Pressing this button with one finger must open a circuit breaker by turning the trip bar deep inside, among live parts. Sizes in mm: x across, y up, z outward from the case's deck, at the middle of the button's hole.

- The hole in the front cover is 10.9×7.5. The cover's underside, z 1.5, stops the button at rest; its front is at z 2.8.
- A guide slot in the case spans x 1.85 to 4.55, y −2.95 to 9.85, z −17.5 to −3. Its top also ends the stroke.
- The bar's axis runs along x at y 5.2, z −34. Its ramp, x 0.4 to 5, rises toward +y at 47° through y 9.5, z −20.4. The bar trips after 7° and needs 50 N mm.
- The return spring, 4.2 outside, 20 long when free, 0.57 N/mm, stands at x −1.7, y 0, z −11.
- 50,000 a year.

The ramp lies 6 mm above the cap's edge and 20 mm below the deck, so a flat stem, 12.5 mm wide and 2.4 mm thick at its root, bridges both distances. It is moulded in one piece with the cap in flame-retardant polycarbonate, which keeps the finger insulated from the live parts.

The stem's end, rounded to 0.8 mm, starts just clear of the ramp. A 3 mm stroke turns the bar by at least (3 − 0.2) × cos 47° / 12.8 = 0.15 rad, or 8.5°, against the 7° needed.

Stem and spring stand side by side under the 10.4×7 mm cap. The spring's seat is 4.4 mm deep and leaves it 15.4 mm long, so it holds the button out with (20 − 15.4) × 0.57 = 2.6 N. At full stroke the finger meets 4.3 N of spring and 50 / 12.8 × cos 47° = 2.7 N from the bar, plus friction.

A 1.5 mm flange stops the button under the cover and on the guide.

CAD program (OpenSCAD, mm):

```openscad
// Trip button.

$fn = 96;
eps = 0.01;

DRAFT = 0.55;
WALL = 2.5;
DECK = 75;
FACE = 79;
CONTROL_Y = 54.8;
TRIP_X = 20;
TRIP_CAP = [10.4, 7];
TRIP_TOP = 81.2;
STEM_X = 23.2;
STEM_Y = [52, 64.5];
STEM_T = 2.4;
STEM_TIP = 54.3;
STEM_R = 0.8;
BUTTON_SPRING_X = 18.3;
BUTTON_SPRING_D = 4.2;
BUTTON_SEATS = [64, 79.4];

w = TRIP_CAP[0];
h = TRIP_CAP[1];
flange = FACE - WALL;
FLANGE_R = 1;
CAP_R = 1.4;
CAP_FILLET = 0.7;

// How far a wall leans in over a height, by the mould's draft.
function lean(height) = height * tan(DRAFT);

// Spans a rectangle with a round post in each corner.
module posts(x0, x1, y0, y1, r) {
    hull()
        for (x = [x0 + r, x1 - r], y = [y0 + r, y1 - r])
            translate([x, y, 0]) children();
}

// Side view of the stem, from inside the flange down to its tip.
module stem_profile(a, b) {
    root = DECK + WALL / 2;
    polygon([
        [a + lean(DECK - STEM_TIP), STEM_TIP],
        [b - lean(DECK - STEM_TIP), STEM_TIP],
        [b + lean(root - DECK), root],
        [a - lean(root - DECK), root]
    ]);
}

// The flat stem of the trip button.
module stem() {
    intersection() {
        translate([0, STEM_Y[1] + 1, 0])
            rotate([90, 0, 0])
                linear_extrude(STEM_Y[1] - STEM_Y[0] + 2)
                    stem_profile(STEM_X - STEM_T / 2, STEM_X + STEM_T / 2);
        translate([STEM_X - STEM_T, 0, 0])
            rotate([90, 0, 90])
                linear_extrude(2 * STEM_T)
                    offset(r = STEM_R) offset(delta = -STEM_R)
                        stem_profile(STEM_Y[0], STEM_Y[1]);
    }
}

module flange_plate() {
    posts(TRIP_X - (w + WALL) / 2, TRIP_X + (w + WALL) / 2,
          CONTROL_Y - (h + WALL) / 2, STEM_Y[1] + 0.5, FLANGE_R)
        translate([0, 0, DECK])
            cylinder(h = flange - DECK, r1 = FLANGE_R, r2 = FLANGE_R - lean(flange - DECK));
}

// The cap, with its top edge rounded into the drafted walls.
module cap() {
    zc = TRIP_TOP - CAP_FILLET;
    xc = CAP_R - lean(zc - flange) - CAP_FILLET / cos(DRAFT);
    steps = 24;
    posts(TRIP_X - w / 2, TRIP_X + w / 2, CONTROL_Y - h / 2, CONTROL_Y + h / 2, CAP_R)
        rotate_extrude()
            polygon(concat(
                [[0, flange - eps], [CAP_R, flange - eps], [CAP_R, flange]],
                [for (i = [0 : steps])
                    let (a = DRAFT + (90 - DRAFT) * i / steps)
                    [xc + CAP_FILLET * cos(a), zc + CAP_FILLET * sin(a)]],
                [[0, TRIP_TOP]]
            ));
}

module spring_seat() {
    r = (BUTTON_SPRING_D + 0.4) / 2;
    translate([BUTTON_SPRING_X, CONTROL_Y, DECK - eps])
        cylinder(h = BUTTON_SEATS[1] - DECK + eps,
                 r1 = r + lean(eps), r2 = r - lean(BUTTON_SEATS[1] - DECK));
}

module button() {
    difference() {
        union() {
            stem();
            flange_plate();
            cap();
        }
        spring_seat();
    }
}

translate([-TRIP_X, -CONTROL_Y, -DECK]) button();
```
